This deck closes the chassis of a one-rider electric pod, ten a year, and bears 1,000 N under one foot. From the drive axle's middle, y forward, it lies on 38 mm rails at x ±192 and cross tubes at y 249, ±45, −275 and −580, inside a skin 673 wide from y 297 to −802; wheel wells lie outboard of x ±224 ahead of y −253, axle plates outboard of ±211.3 within y ±100. It takes M5 screws at (±165, −315/−420) and (±60, −232/−461), M6 at (±228, −330/−546) and (±150, −480/−734), M4 at (±201, −646/−736), (268.5, −621.5) and (227.5, −692.5), 80 mm fans below (±70, −510) on 71.5 squares, a 56 mm blower outlet at (248, −657), 12 mm grommets at (0, −510) and (235, −725), and air slots near y 175 and −725.

One flat sheet does it: 4.76 mm 5052-H32, laser cut, which welds well to the rails. Its edge stays 12 mm inside the skin's outer face and steps in round the wheel wells and axle plates.

The M5 and M6 points are 6.4 and 8.7 mm holes for clinch nuts, so they can be screwed from above only. The M4 points are tapped in the sheet.

Bars 5 mm wide at 14 mm pitch are left across the fan openings as finger guards. That leaves about 59 cm² open for the two fans together. Fifteen slots of 64 x 9 mm let the air out again through 84 cm², so the outlet isn't the throttle. Six more of that size, 56 mm apart, let air in at the feet.

The front slots stand that far apart to bear the rider. In a row as close as the outlet's, a foot 100 mm wide would bear on about seven 5 mm bars between cross tubes 166 mm apart. The sheet only rests on those tubes, and a rider who gets up presses with the ball of the foot at mid-span: 1,000 × 166 / 4 over 132 mm³ gives 314 MPa, far past the sheet's yield of about 190. Even spread over 100 mm of the span, the load would make 219 MPa.

Such a row would bend for good under the rider. At 56 mm apart, no more than two slots lie under the foot, which leaves it 82 mm of sheet: 1,000 × 166 / 4 over 310 mm³, or 134 MPa. The six slots open about 34 cm², still more than the blower's 25.

The part in CadQuery (millimetres):

```python
"""Floor. Grilles guard the fans and the blower; one row of slots lets the cooling air out, and one lets the rider's air in."""

import math
import cadquery as cq

FRONT_R, SIDE_R, REAR_R, WIDEST_Y = 1150, 5000, 1000, -95  # crowns of the plan
LOWER_ROWS = [(90, 327, 296, -793, 80, 170), (265, 345, 298, -810, 80, 185), (440, 358, 299, -823, 85, 205), (615, 366, 299, -829, 92, 220)]
CLEARANCE = {3: 3.4, 4: 4.5, 5: 5.5, 6: 6.6, 8: 9, 10: 11}
CLINCH = {5: (8.7, 2, 6.4), 6: (11, 4, 8.7)}  # body, its height, and the hole
PLATE_X = 224
AXLE_PLATE_T = 12.7
AXLE_PLATE_W = 200
CASTOR_H = 128
CASTOR_PAD_T = 3
BASE_TUBE = (38.1, 3.175)
BEAM_T = 9.53
FLOOR_T = 4.76
RAIL_X = PLATE_X - AXLE_PLATE_T - BASE_TUBE[0] / 2
RAIL_OUT = RAIL_X + BASE_TUBE[0] / 2
RAIL_BOTTOM = CASTOR_H + CASTOR_PAD_T + BEAM_T
RAIL_TOP = RAIL_BOTTOM + BASE_TUBE[0]
FLOOR_Z, FLOOR_INSET, WELL_Y = RAIL_TOP + FLOOR_T, 12, 253
PORT_D = 12
GUARD_BAR = 5
GUARD_PITCH = 14
OUTLET_Y = -725
OUTLET_L = 64
OUTLET_SLOTS = 15
INLET_SLOTS, INLET_PITCH = 6, 56  # so far apart that a foot covers no more than two
INLET_Y, VENT_AT, VENT_BORE = 175, (248, -657), 56  # the rider's air comes in at the feet, and is drawn off behind the head
BLOWER = (70, 70)
BLOWER_PLACE = cq.Location((*VENT_AT, FLOOR_Z), (0, 0, 1), 60)
EDGE_LEAD_X = 235
FLOOR_PORTS = [(0, -510), (EDGE_LEAD_X, -725)]  # for the leads of the fans and the rear bumper
STAND_Y = -438
STAND_L = 365
STAND_SCREWS = (228, 108)
BATTERY_Y = -352
GUIDE_SCREWS = (165, (-315, -420))
BATTERY_STOP_SCREWS = (60, 109)
HATCH_SCREWS = (60, 120)
REAR_COVER_L = 140
REAR_COVER_SCREWS = (201, 45)
REAR_COVER_Y = STAND_Y - STAND_L / 2 - 0.5 - REAR_COVER_L / 2
TRAY_Y = -607
BUFFERS = (150, 127)
EAR_L = 12
FAN_S = 80
FAN_BORE = 76.4
FAN_PITCH = 71.5
FANS = [(-70, -510), (70, -510)]
FAN_SCREWS = [(x + i * FAN_PITCH / 2, y + j * FAN_PITCH / 2) for x, y in FANS for i in (-1, 1) for j in (-1, 1)]
FLOOR_NUTS = {  # battery guides, stop and hatch; seat stand and tray buffers
    5: [(side * GUIDE_SCREWS[0], y) for side in (-1, 1) for y in GUIDE_SCREWS[1]] + [(i * x, BATTERY_Y + j * y) for j, (x, y) in ((-1, BATTERY_STOP_SCREWS), (1, HATCH_SCREWS)) for i in (-1, 1)],
    6: [(i * x, middle + j * y) for (x, y), middle in ((STAND_SCREWS, STAND_Y), (BUFFERS, TRAY_Y)) for i in (-1, 1) for j in (-1, 1)],
}
FLOOR_THREADS = [(x, REAR_COVER_Y + j * REAR_COVER_SCREWS[1]) for x in (-REAR_COVER_SCREWS[0], REAR_COVER_SCREWS[0]) for j in (-1, 1)]  # rear cover, then blower
FLOOR_THREADS += [(BLOWER_PLACE * cq.Location((i * (BLOWER[0] + EAR_L) / 2, 0, 0))).toTuple()[0][:2] for i in (-1, 1)]


def corner_centre(half, end, crown, radius):
    """Centre of the right-hand corner between the side and the nose (crown > 0) or the tail (crown < 0)."""
    a, b = cq.Vector(0, end - crown), cq.Vector(half - SIDE_R, WIDEST_Y)
    ra, rb, apart = abs(crown) - radius, SIDE_R - radius, (b - a).Length
    along, way = (ra**2 - rb**2 + apart**2) / (2 * apart), (b - a).normalized()
    across = cq.Vector(-way.y, way.x) * math.sqrt(ra**2 - along**2)
    return max((a + way * along + across * k for k in (1, -1)), key=lambda p: p.y * crown)


def plan(row, inset=0):
    """A level section of the body: four crowned sides and four round corners."""
    _, half, nose, tail, front_r, rear_r = row
    flank = cq.Vector(half - SIDE_R, WIDEST_Y)
    points = []
    for end, crown, radius in ((nose, FRONT_R, front_r), (tail, -REAR_R, rear_r)):
        centre = corner_centre(half, end, crown, radius)
        ways = [(centre - cq.Vector(0, end - crown)).normalized(), (centre - flank).normalized()]
        points.append([centre + way * (radius - inset) for way in (ways[0], (ways[0] + ways[1]).normalized(), ways[1])])
    middle = flank + ((points[0][2] + points[1][2]) * 0.5 - flank).normalized() * (SIDE_R - inset)
    right = [(p.x, p.y) for p in (*points[0], middle, *points[1][::-1])]
    ring = [*right, (0, tail + inset), *((-x, y) for x, y in right[::-1]), (0, nose - inset), right[0]]
    outline = cq.Workplane("XY").moveTo(*ring[0])
    for k in range(0, 16, 2):
        outline = outline.threePointArc(ring[k + 1], ring[k + 2])
    return outline.close()


def row_at(rows, z):
    low, high = next(pair for pair in zip(rows, rows[1:]) if pair[1][0] >= z)
    return [a + (b - a) * (z - low[0]) / (high[0] - low[0]) for a, b in zip(low, high)]


def floor_blank():
    """Cut back for the wheel housings and the axle plates."""
    blank = plan(row_at(LOWER_ROWS, FLOOR_Z), FLOOR_INSET).extrude(FLOOR_T)
    for side in (-1, 1):
        blank = blank.cut(cq.Workplane("XY").center(side * (PLATE_X + 100), 300 - WELL_Y).rect(201, 600).extrude(FLOOR_T))
        blank = blank.cut(cq.Workplane("XY").center(side * (RAIL_OUT + 50), 0).rect(100.6, AXLE_PLATE_W + 2).extrude(FLOOR_T))
    return blank


floor = floor_blank()
for places, d in ((FLOOR_NUTS[5], CLINCH[5][2]), (FLOOR_NUTS[6], CLINCH[6][2]), (FLOOR_THREADS, 4), (FANS, FAN_BORE), (FAN_SCREWS, CLEARANCE[5]), (FLOOR_PORTS, PORT_D), ([VENT_AT], VENT_BORE)):
    floor = floor.cut(cq.Workplane("XY").pushPoints(places).circle(d / 2).extrude(FLOOR_T))
for places, length, bars in ((FANS, FAN_S, 5), ([VENT_AT], VENT_BORE + 2, 3)):
    for x, y in places:
        floor = floor.union(cq.Workplane("XY", origin=(x, y, 0)).rarray(1, GUARD_PITCH, 1, bars).rect(length, GUARD_BAR).extrude(FLOOR_T))
for y, pitch, slots in ((OUTLET_Y, GUARD_PITCH, OUTLET_SLOTS), (INLET_Y, INLET_PITCH, INLET_SLOTS)):
    floor = floor.cut(cq.Workplane("XY", origin=(0, y, 0)).rarray(pitch, 1, slots, 1).slot2D(OUTLET_L, GUARD_PITCH - GUARD_BAR, 90).extrude(FLOOR_T))

result = floor
```
